One body carries a table robot's parts, indoors at 50 °C. In mm across from mid-width, up from the underside and back from the front, it holds a servo of 21.8×11×19.8 (right end 9.8, top 117.6, output 3.5, 5.6 back; lugs 31×2 from 111 up, holes 27 apart; gear covers up to 121.6, from −6.5 to 8.9 across; lead out of the right end at 100.7 up; an 8×8 eye stalk turning ±60° on the output from 122.1 up) that 10 N tips back from 35 above its lugs, two 1 mm wires behind; a controller of 75×53.3 from 40.5 up; a clipped battery, 51.5×17.5×26.5, from −12.5, centred 10.5 back; and a 26×32 board at −28.4, 23.5 with screws at (−10,−12.5), (10,−12.5), (1.3,12.5) off its middle and a 12.7×6.9×8 slide switch (lever 4×3, travel 4) 11.5 below that, worked from the rear. Outside: 94×124 front cover, ears at 72.5 up (cones ±15 from there, 7 ahead of rear; wires at 71 up, 15 back) and feet (cones at ±35, 7 back and ±26, 28 back); cones 5 wide, 1.5 high.

With a cover over its whole front, the body can be an open box. Filament-printed in ABS on its back, it has its main pockets opening upward, and it keeps its shape at 50 °C. Walls of 5 mm at the sides, 6 mm below and 4 mm behind leave 84 × 88.5 × 34 mm inside.

The servo slides into a stepped pocket 11.25 mm deep. A 2.25 mm slot holds one lug, and a 2.4 mm hole through the 7.5 mm shelf takes a screw for the other. When the 10 N tip the servo, its top edge bears on the pocket's back wall. A groove 2.4 mm deep leads the wires down behind it.

The battery sits in a trough 1 mm deep between end stops, under a ledge that leaves 5.2 mm for foam, so a finger can lift it out. Posts 6 mm high let the switch sink into the back wall, with a 9 × 4 mm slot for its lever. The conical seats are 0.3 mm larger in radius than their cones.

The model, in CadQuery:

```python
"""Case. Lies on its back: y runs up the robot, z to its open front."""

import math
import cadquery as cq

CASE_W, CASE_H, CASE_D, CASE_R = 94, 124, 38, 4.5
SIDE_WALL, BOTTOM_WALL, BACK_WALL, TOP_BLOCK = 5, 6, 4, 29.5
CAVITY_W, CAVITY_TOP, CAVITY_D = CASE_W - 2 * SIDE_WALL, CASE_H - TOP_BLOCK, CASE_D - BACK_WALL
EDGE_BREAK = 0.4
WIRE_HOLE, WIRE_HOLE_DEPTH, WIRE_HOLE_H = 3.2, 15, 71
PIP_D, PIP_H, PIP_PLAY = 5, 1.5, 0.3  # cones that locate ears and feet while their glue sets
SERVO_L = 21.8
SERVO_W = 11
SERVO_END = 6.3  # from the output to the nearer end
SERVO_MIDDLE = SERVO_END - SERVO_L / 2
LUG_T = 2
LUG_PITCH = 27
POCKET_PLAY = 0.25
POCKET_D = SERVO_W + POCKET_PLAY
AXIS_X, AXIS_Y = 3.5, POCKET_D / 2
POCKET_RIGHT = AXIS_X + SERVO_END + POCKET_PLAY
POCKET_LEFT = POCKET_RIGHT - SERVO_L - 2 * POCKET_PLAY  # fitted to the servo's long end
SLOT_W, ROOF_H, SHELF_H = 17.5, 118, 111
LUG_SLOT_LEFT, LUG_SLOT_RIGHT = -21, 17
LUG_SLOT_H = LUG_T + POCKET_PLAY  # holds the right lug, under which the servo's lead leaves no way for a screw
LEAD_BAY_RIGHT, LEAD_BAY_TOP, SCREW_BAY_LEFT = 21, 103.5, -17.5
LUG_SCREW_HOLE = 2.4
GROOVE_X, GROOVE_W, GROOVE_D = 4.5, 4, 2.4  # takes the eye's wires down behind the servo and clear of the stalk
GROOVE_MOUTH_W, GROOVE_FLARE, GROOVE_EDGE = 8, 8, 1  # it flares toward the top, where the wires swing
EAR_MID_H = 72.5
EAR_PIP_PITCH, EAR_PIP_DEPTH = 30, 7
PILOT_D = 1.7
PILOT_MOUTH = 2.4
FOOT_PIPS = [(35, 7), (26, 28)]
BOARD_AT = (-28.4, 23.5)
BOARD_SCREWS = [(-10, -12.5), (10, -12.5), (1.3, 12.5)]
POST_D = 5.5
POST_H = 6
POST_PILOT_DEPTH = 7.5
SWITCH_AT, SWITCH_L, SWITCH_W, SWITCH_H, SWITCH_PLAY = (0, -11.5), 12.7, 6.9, 8, 0.3
LEVER_L = 4
LEVER_W = 3
LEVER_TRAVEL = 4
LEVER_ROOM = 1
BATTERY_W = 26.5
BATTERY_D = 17.5
BATTERY_CASE = 46
BATTERY_AT = (-12.5, 10.5)
CLIP_T = 5.5
CRADLE_W, CRADLE_DEPTH, CRADLE_PLAY = 15.3, 1, 0.4
CRADLE_LEFT, CRADLE_RIGHT = BATTERY_AT[0] - CRADLE_PLAY, BATTERY_AT[0] + BATTERY_CASE + CLIP_T + CRADLE_PLAY
BAY_X, BAY_W, BAY_WALL, BAY_FRONT = BATTERY_AT[0] + BATTERY_CASE / 2, 26, 2.5, 9
STOP_T, STOP_H, LIP_GAP = 2, 12, 1.5  # a stop at each end; the ledge's two lips let the battery rise just out of the trough
CUSHION_GAP = 5.2
BATTERY_TOP = BOTTOM_WALL - CRADLE_DEPTH + BATTERY_W
LEDGE_H = BATTERY_TOP + CUSHION_GAP
LOW_EDGE = (True, False, False)


def row(count, pitch):
    """Evenly spaced places along x, about their middle."""
    return [((k - (count - 1) / 2) * pitch, 0) for k in range(count)]


def on_board(at):
    """A place on the power board as the case has it: across, and up from its underside."""
    return BOARD_AT[0] + at[0], BOARD_AT[1] + at[1]


LUG_HOLES = [(SERVO_MIDDLE + x, 0) for x, _ in row(2, LUG_PITCH)]
LUG_SCREW_X = LUG_HOLES[0][0]
POSTS = [on_board(at) for at in BOARD_SCREWS]

case = (
    cq.Workplane("XY")
    .box(CASE_W, CASE_H, CASE_D, centered=LOW_EDGE)
    .edges("|Z").fillet(CASE_R)
    .faces("<Z").edges().chamfer(EDGE_BREAK)
)

cavity = cq.Workplane("XY", origin=(0, BOTTOM_WALL, BACK_WALL)).box(
    CAVITY_W, CAVITY_TOP - BOTTOM_WALL, CAVITY_D, centered=LOW_EDGE)
case = case.cut(cavity)

# servo pocket: lead bay, tooth, lug slot, top slot, roof, lug slot, screw bay
pocket = (
    cq.Workplane("XY", origin=(0, 0, CASE_D))
    .polyline([
        (LEAD_BAY_RIGHT, CAVITY_TOP), (LEAD_BAY_RIGHT, LEAD_BAY_TOP), (POCKET_RIGHT, LEAD_BAY_TOP), (POCKET_RIGHT, SHELF_H),
        (LUG_SLOT_RIGHT, SHELF_H), (LUG_SLOT_RIGHT, SHELF_H + LUG_SLOT_H), (POCKET_RIGHT, SHELF_H + LUG_SLOT_H),
        (POCKET_RIGHT, CASE_H), (POCKET_RIGHT - SLOT_W, CASE_H), (POCKET_RIGHT - SLOT_W, ROOF_H),
        (LUG_SLOT_LEFT, ROOF_H), (LUG_SLOT_LEFT, SHELF_H), (POCKET_LEFT, SHELF_H), (POCKET_LEFT, LEAD_BAY_TOP),
        (SCREW_BAY_LEFT, LEAD_BAY_TOP), (SCREW_BAY_LEFT, CAVITY_TOP),
    ])
    .close()
    .extrude(-POCKET_D)
)
case = case.cut(pocket)
case = (
    case.faces(">Z").edges()
    .filter(lambda e: abs(e.Center().x) < CAVITY_W / 2 + 1 and BOTTOM_WALL - 1 < e.Center().y < CASE_H - 1)
    .chamfer(EDGE_BREAK)  # lead-in for servo and boards
)

lug_screw = (
    cq.Workplane("XZ", origin=(AXIS_X + LUG_SCREW_X, LEAD_BAY_TOP, CASE_D - AXIS_Y))
    .circle(LUG_SCREW_HOLE / 2)
    .extrude(-(SHELF_H - LEAD_BAY_TOP))
)
case = case.cut(lug_screw)

# wire groove, open to the top
groove = (
    cq.Workplane("XY", origin=(GROOVE_X, CASE_H, CASE_D - POCKET_D))
    .polyline([
        (-GROOVE_W / 2, -TOP_BLOCK), (GROOVE_W / 2, -TOP_BLOCK), (GROOVE_W / 2, -GROOVE_FLARE),
        (GROOVE_MOUTH_W / 2, 0), (-GROOVE_MOUTH_W / 2, 0), (-GROOVE_W / 2, -GROOVE_FLARE),
    ])
    .close()
    .extrude(-GROOVE_D)
)
case = case.cut(groove)
case = case.edges(
    cq.selectors.NearestToPointSelector((GROOVE_X, CASE_H, CASE_D - POCKET_D - GROOVE_D))
).chamfer(GROOVE_EDGE)

# battery bay: trough
trough = (
    cq.Workplane("YZ", origin=(CRADLE_LEFT, BOTTOM_WALL, CASE_D - BATTERY_AT[1]))
    .polyline([
        (0, CRADLE_W / 2 + CRADLE_DEPTH), (-CRADLE_DEPTH, CRADLE_W / 2),
        (-CRADLE_DEPTH, -CRADLE_W / 2), (0, -CRADLE_W / 2 - CRADLE_DEPTH),
    ])
    .close()
    .extrude(CRADLE_RIGHT - CRADLE_LEFT)
)
case = case.cut(trough)

# end stops, and the ledge with its lips
left_stop = cq.Workplane("XY", origin=(CRADLE_LEFT - STOP_T, BOTTOM_WALL, BACK_WALL)).box(
    STOP_T, STOP_H, CAVITY_D - BAY_FRONT, centered=False)
right_stop = cq.Workplane("XY", origin=(CRADLE_RIGHT, BOTTOM_WALL, BACK_WALL)).box(
    CAVITY_W / 2 - CRADLE_RIGHT, STOP_H, CAVITY_D - BAY_FRONT, centered=False)
ledge_at = (BAY_X, BATTERY_TOP + LIP_GAP, BACK_WALL)
ledge = (
    cq.Workplane("XY", origin=ledge_at)
    .box(BAY_W, CUSHION_GAP - LIP_GAP + BAY_WALL, CAVITY_D - BAY_FRONT, centered=LOW_EDGE)
    .cut(cq.Workplane("XY", origin=ledge_at)
         .box(BAY_W - 2 * BAY_WALL, CUSHION_GAP - LIP_GAP, CAVITY_D - BAY_FRONT, centered=LOW_EDGE))
)
case = case.union(left_stop).union(right_stop).union(ledge)
case = (
    case.edges()
    .filter(lambda e: abs(e.Center().z - (CASE_D - BAY_FRONT)) < 0.01
            and e.Center().y > BOTTOM_WALL + 0.01 and e.Center().x < CAVITY_W / 2 - 0.01)
    .chamfer(EDGE_BREAK)  # lead-in for the battery
)

# ribs behind the battery, which also carry the ledge
ribs = (
    cq.Workplane("XY", origin=(BAY_X, BOTTOM_WALL, BACK_WALL))
    .pushPoints(row(2, BAY_W - BAY_WALL))
    .box(BAY_WALL, LEDGE_H - BOTTOM_WALL, CAVITY_D - BATTERY_AT[1] - BATTERY_D / 2 - CRADLE_PLAY, centered=LOW_EDGE)
)
case = case.union(ribs)

# posts of the power board
case = (
    case.copyWorkplane(cq.Workplane("XY", origin=(0, 0, BACK_WALL + POST_H)))
    .pushPoints(POSTS)
    .circle(POST_D / 2)
    .extrude(-POST_H)
    .pushPoints(POSTS)
    .cskHole(PILOT_D, PILOT_MOUTH, 90, POST_PILOT_DEPTH)
)

# seat for the switch, and the slot for its lever
switch_at = (*on_board(SWITCH_AT), BACK_WALL + POST_H)
seat = (
    cq.Workplane("XY", origin=switch_at)
    .rect(SWITCH_L + 2 * SWITCH_PLAY, SWITCH_W + 2 * SWITCH_PLAY)
    .extrude(-(SWITCH_H + POCKET_PLAY))
)
lever_slot = (
    cq.Workplane("XY", origin=switch_at)
    .rect(LEVER_L + LEVER_TRAVEL + LEVER_ROOM, LEVER_W + LEVER_ROOM)
    .extrude(-(BACK_WALL + POST_H))
)
case = case.cut(seat).cut(lever_slot)
case = (
    case.edges("%LINE")
    .filter(lambda e: abs(e.Center().z - BACK_WALL) < 0.01
            and math.dist(on_board(SWITCH_AT), (e.Center().x, e.Center().y)) < SWITCH_L / 2 + 1)
    .chamfer(EDGE_BREAK)  # lead-in for the switch
)

for side in ("<X", ">X"):
    case = (
        case.faces(side)
        .workplane(origin=(0, WIRE_HOLE_H, CASE_D - WIRE_HOLE_DEPTH))
        .cskHole(WIRE_HOLE, WIRE_HOLE + 2 * EDGE_BREAK, 90, SIDE_WALL)  # the sensor's wires bend over this edge
    )

# each seat with its direction into the case
ear_seats = [((side * CASE_W / 2, EAR_MID_H + along, EAR_PIP_DEPTH), (-side, 0, 0))
             for side in (-1, 1) for along, _ in row(2, EAR_PIP_PITCH)]
foot_seats = [((side * x, 0, CASE_D - y), (0, 1, 0)) for side in (-1, 1) for x, y in FOOT_PIPS]
for at, inward in ear_seats + foot_seats:
    case = case.cut(cq.Workplane(obj=cq.Solid.makeCone(
        PIP_D / 2 + PIP_PLAY, PIP_D / 2 - PIP_H, PIP_H + PIP_PLAY, cq.Vector(*at), cq.Vector(*inward))))

result = case
```
